The front of our robot vacuum rests on a swivelling caster, and this is its fork. Take the swivel axis at floor level as the datum, with x forward.

The roller is a barrel, 18 mm across and 12 wide, on a steel pin of 2 × 16 mm. Its axis is 6 mm behind the swivel, at z 9. The owner must be able to take roller and pin out by hand to remove hair.

A steel stem, knurled to 3.1 mm, is to be fixed in the fork between z 19.6 and 24.5. It turns in the chassis above, where a 6 mm boss faces down at z 24.5 and takes the thrust. The fork turns freely in a well of 18 mm radius with its roof at z 25.

The caster carries 2 N, and for a moment the whole robot's 15 N. It meets door strips 5 mm high at 0.24 m/s. Sixty thousand a year.

The fork rubs on the chassis and must flex each time the roller comes out. Acetal does both: it slides dry and springs back. It is moulded in one piece.

A round plate, 15.5 mm in radius and 2 mm thick, carries two cheeks 0.4 mm clear of the roller. A 6.6 mm boss through its middle holds the stem in a 3 mm bore with a floor, so the stem is pressed to a stop. Its top face is the thrust bearing.

The pin snaps up into the cheeks from below. A slit above each pin seat frees the rear of the cheek as a jaw, about 11 mm long and 2.9 thick, with a barb that narrows the way in to 1.7 mm. The 2 mm pin pushes it back by 0.3 mm, a strain of 1.5 × 2.9 × 0.3 / 11² = 1.1 %.

The cheeks also work as skids. They come down to about 3.5 mm above the floor and rise forward at 26°. A 5 mm strip still meets the roller first, which climbs it with a push of 2 × 8 / 4 = 4 N. An edge higher than about 7 mm meets the ramp first.

The model, in CadQuery:

```python
"""Caster fork."""

import math
import cadquery as cq

SIDES = (1, -1)
RIB_DRAFT = 0.5
LEAD_IN = 0.3  # chamfer at the mouth of each seat
TRAIL = 6
ROLLER_R = 9
ROLLER_W = 12
STEM_BOSS_Z = (24.5, 33)
STEM_Z = (19.6, 35.5)
ROLLER_PIN, JAW_BARB = (2, 16), 0.35  # the roller clicks out of its fork with its pin, for cleaning


def turned(points):
    """A solid of revolution about z from its (r, z) corners."""
    return cq.Workplane("XZ").polyline(points).close().revolve(360, (0, 0), (0, 1))


FORK_Y = (ROLLER_W / 2 + 0.4, ROLLER_PIN[1] / 2 + 1.5)
FORK_Z, FORK_R = (20, 22), 15.5
SKID = [(-11.2, 23), (-10, 7), (-8.6, 4.5), (-4, 3.5), (11.5, 11), (12, 23)]  # the cheeks lift the roller onto a threshold
JAW_X, JAW_BARB_Z = -TRAIL - ROLLER_PIN[0] / 2 - 0.02, ROLLER_R - 0.75


def cheek(side):
    """One cheek: the skid outline within a wall that thins toward the floor."""
    top = FORK_Z[0] + 1
    thin = top * math.tan(math.radians(RIB_DRAFT))
    wall = (
        cq.Workplane("YZ")
        .polyline([
            (side * FORK_Y[0], top),
            (side * FORK_Y[1], top),
            (side * (FORK_Y[1] - thin), 0),
            (side * (FORK_Y[0] + thin), 0),
        ])
        .close()
        .extrude(FORK_R, both=True)
    )
    outline = cq.Sketch().polygon(SKID + SKID[:1]).vertices().fillet(1)
    return cq.Workplane("XZ").placeSketch(outline).extrude(11, both=True).intersect(wall)


def jaw_window(side):
    """The slit that frees the rear of a cheek as a jaw; it runs up through the fork."""
    profile = [
        (JAW_X + JAW_BARB + 0.05, JAW_BARB_Z - 0.05),
        (JAW_X, JAW_BARB_Z + 0.45),
        (JAW_X, ROLLER_R + 0.6),
        (JAW_X - 0.9, ROLLER_R + 3),
        (JAW_X - 1.1, FORK_Z[1] + 1),
        (JAW_X + JAW_BARB + 0.2, FORK_Z[1] + 1),
    ]
    middle = side * (FORK_Y[0] + FORK_Y[1]) / 2
    return (
        cq.Workplane("XZ", origin=(0, middle, 0))
        .polyline(profile)
        .close()
        .extrude((FORK_Y[1] - FORK_Y[0]) / 2 + 0.3, both=True)
    )


front = -TRAIL + ROLLER_PIN[0] / 2 + 0.02
way_in = (
    cq.Workplane("XZ")
    .polyline([
        (JAW_X + JAW_BARB, ROLLER_R),
        (JAW_X + JAW_BARB, JAW_BARB_Z - 0.4),
        (JAW_X - 0.5, 3),
        (front + 0.3, 3),
        (front, ROLLER_R),
    ])
    .close()
    .extrude(11, both=True)
)

# the round plate, with a drafted stem boss above and below
boss_r, boss_z = 6.6 / 2, (STEM_Z[0] - 1, STEM_BOSS_Z[0] - 0.02)
slope = math.tan(math.radians(RIB_DRAFT))
fork = turned([
    (0, boss_z[0]),
    (boss_r, boss_z[0]),
    (boss_r + (FORK_Z[0] - boss_z[0]) * slope, FORK_Z[0]),
    (FORK_R, FORK_Z[0]),
    (FORK_R, FORK_Z[1]),
    (boss_r + (boss_z[1] - FORK_Z[1]) * slope, FORK_Z[1]),
    (boss_r, boss_z[1]),
    (0, boss_z[1]),
])
for side in SIDES:
    fork = fork.union(cheek(side)).cut(jaw_window(side))
fork = fork.cut(way_in)

end = ROLLER_PIN[1] / 2 + 0.15
pin = cq.Workplane("XZ").center(-TRAIL, ROLLER_R).circle(ROLLER_PIN[0] / 2 + 0.02).extrude(end, both=True)
fork = fork.cut(pin)

stem_r = 3 / 2
stem = turned([
    (0, STEM_Z[0]),
    (stem_r, STEM_Z[0]),
    (stem_r, STEM_BOSS_Z[0] - LEAD_IN),
    (stem_r + LEAD_IN + 0.1, STEM_BOSS_Z[0] + 0.1),
    (0, STEM_BOSS_Z[0] + 0.1),
])
fork = fork.cut(stem)  # the stem is pressed down to this floor

result = fork
```
